Needed: the insulation between a motor's coils and the steel of its stator slots, 240,000 pieces a year.

- There are twelve slots between parallel-sided teeth 2.4 mm wide. Each slot's floor is flat, 16.8 mm from the motor's axis; in four of them it has a notch 1.6 mm wide. Toward the bore, tooth shoes close the slot to a 1.4 mm mouth; their backs lie 10.8 mm from the axis. Inside corners are R0.4.
- The teeth are 35 mm long. At each end, 1.8 mm is free beside a plastic saddle on each tooth.
- Enamelled wire 0.435 mm thick is wound tightly round the teeth, also against the backs of the shoes, by a needle that passes through the mouth.
- The bus is 160 V, and the winding may reach about 105 °C.
- Every tenth of a millimetre here is lost to copper.

A moulded wall would take more of the slot than film does, so I cut the liner from 0.2 mm polyester film and fold it hot into a channel. The film bears 130 °C, above the 105 °C expected.

Four folds follow the slot: along the floor, up both teeth and over the backs of the shoes. The outside of each fold has the slot's own 0.4 mm radius, so the film lies flat on the steel. The lips are 0.9 mm wide from the tooth's side. They end just short of the shoes' tips, so they cover the steel that the wire presses on and leave the mouth open for the needle.

The liner is 38.2 mm long. It stands 1.6 mm out of each end of the teeth, which keeps the wire off the sharp edge of the last sheet, and stays 0.2 mm inside the room beside the saddles.

CAD program (CadQuery, mm):

```python
"""Slot liner."""

from math import cos, radians, sin, tan
import cadquery as cq

SHEET_T, SHEETS = 0.35, 100  # the press gauges the strip and counts toothed sheets to length, within 0.2
TEETH_L = SHEET_T * SHEETS
SLOTS = 12
SLOT_ANGLE = 360 / SLOTS
SHOE_BACK = 10.8
SLOT_FLOOR = 16.8
TOOTH_W = 2.4
SLOT_CORNER_R = 0.4
LINER_T, LINER_LIP, LINER_OUT = 0.2, 0.9, 1.6  # it covers the shoes' backs and stands out past both ends of the teeth
LINER_L = TEETH_L + 2 * LINER_OUT


def slope(length, angle):
    return length * tan(radians(angle))


def turned(x, y, angle):
    a = radians(angle)
    return x * cos(a) - y * sin(a), x * sin(a) + y * cos(a)


def rounded(*corners):
    """An outline from corners (x, y) or (x, y, radius)."""
    points = [c[:2] for c in corners]
    outline = cq.Sketch().polygon([*points, points[0]])
    for x, y, r in (c for c in corners if len(c) == 3):
        outline = outline.vertices(cq.selectors.NearestToPointSelector((x, y, 0))).fillet(r).reset()
    return outline


def beside_tooth(along, across):
    """A point given along and across a tooth, as it lies in the slot that is centred on X."""
    return turned(along, across, -SLOT_ANGLE / 2)


def slot_wall(inset, start):
    """One wall of a slot, from a place on the tooth to its root."""
    across = TOOTH_W / 2 + inset
    root = (SLOT_FLOOR - inset) / cos(radians(SLOT_ANGLE / 2)) - slope(across, SLOT_ANGLE / 2)
    return [beside_tooth(start, across), beside_tooth(root, across)]


def both_walls(side):
    """The corners of one wall of a slot, followed by those of the other."""
    return [*side, *[(x, -y, *radius) for x, y, *radius in reversed(side)]]


def liner_wall(inset):
    """One wall of a liner, outside or inside: the tip of its lip, and its two folds."""
    return [beside_tooth(SHOE_BACK + inset, TOOTH_W / 2 + LINER_LIP), *[(*fold, SLOT_CORNER_R - inset) for fold in slot_wall(inset, SHOE_BACK + inset)]]


result = (
    cq.Workplane("XY")
    .placeSketch(rounded(*both_walls(liner_wall(0)), *reversed(both_walls(liner_wall(LINER_T)))))
    .extrude(LINER_L)
)
```
